Two of these run lengthwise under the mattress of a lifting treatment table and carry the patient to the lift. Lengths are from the table's middle, with the head end negative.

- Five cross ties, 40 mm wide, rest on top at -900, -360, 55, 470 and 885 mm.
- A 30 mm round pivot boss passes through at -200 mm, at mid height, and is welded in.
- A roller track 50 mm high is welded to the inner face from 320 to 510 mm.
- A cross bearer with the lift's actuator butts on the inner face at -20 mm. The two rails' inner faces are 340 mm apart.
- Height available under the ties: 88 mm. Length available: 950 mm each way.
- Load per pair: 1,500 N spread over 1,940 mm, or 1,050 N at -969 mm.
- 400 a year; damp cleaning.

The rail is a beam with a long overhang, and the end load is the hard case. At the pivot, 1,050 N x 769 mm = 807 N m, or 404 N m per rail.

I choose 60 x 30 x 2 mm tube in S235, standing on its narrow side. With the pivot hole cut through both webs its section modulus is about 4,700 mm3, so the stress is 86 MPa against a yield of 235. A patient lying down gives 174 N m per rail at the bearer, or 35 MPa.

The 60 mm height leaves 28 mm below for cables and takes the 50 mm track on a flat face. At 1,820 mm long, the rail ends 10 mm past the first tie's centre line and 25 mm past the last one's. The only machining is one 30.2 mm hole at -200 mm, which lets the boss pass through both walls and be welded on each side. Sawing and one drilling jig are enough.

CAD program (build123d, mm):

```python
"""Top rail."""

from build123d import *

Y = Vector(0, 1, 0)
Z = Vector(0, 0, 1)
TUBE_A, TUBE_B, TUBE_WALL, TUBE_R = 60, 30, 2, 4
TOP_RAIL_L = 1820
PIVOT_X = -200
BOSS_D = 30


def at(point, axis=Z, across=None):
    """A place whose z is the axis."""
    return Plane(Vector(point), x_dir=across, z_dir=axis).location


def rod(d, point, way, length, mode=Mode.ADD):
    with Locations(at(point, way)):
        Cylinder(d / 2, length, align=(Align.CENTER, Align.CENTER, Align.MIN), mode=mode)


def bore(d, point, way, depth):
    rod(d, point, way, depth, Mode.SUBTRACT)


def box_tube(length, width, height, wall=TUBE_WALL):
    """A length of rectangular tube along x."""
    with BuildSketch(Plane.YZ) as section:
        RectangleRounded(width, height, TUBE_R)
        RectangleRounded(width - 2 * wall, height - 2 * wall, TUBE_R - wall, mode=Mode.SUBTRACT)
    extrude(section.sketch, length / 2, both=True)


with BuildPart() as rail:
    box_tube(TOP_RAIL_L, TUBE_B, TUBE_A)
    bore(BOSS_D + 0.2, (PIVOT_X, -TUBE_B / 2, 0), Y, TUBE_B)

result = rail.part
```
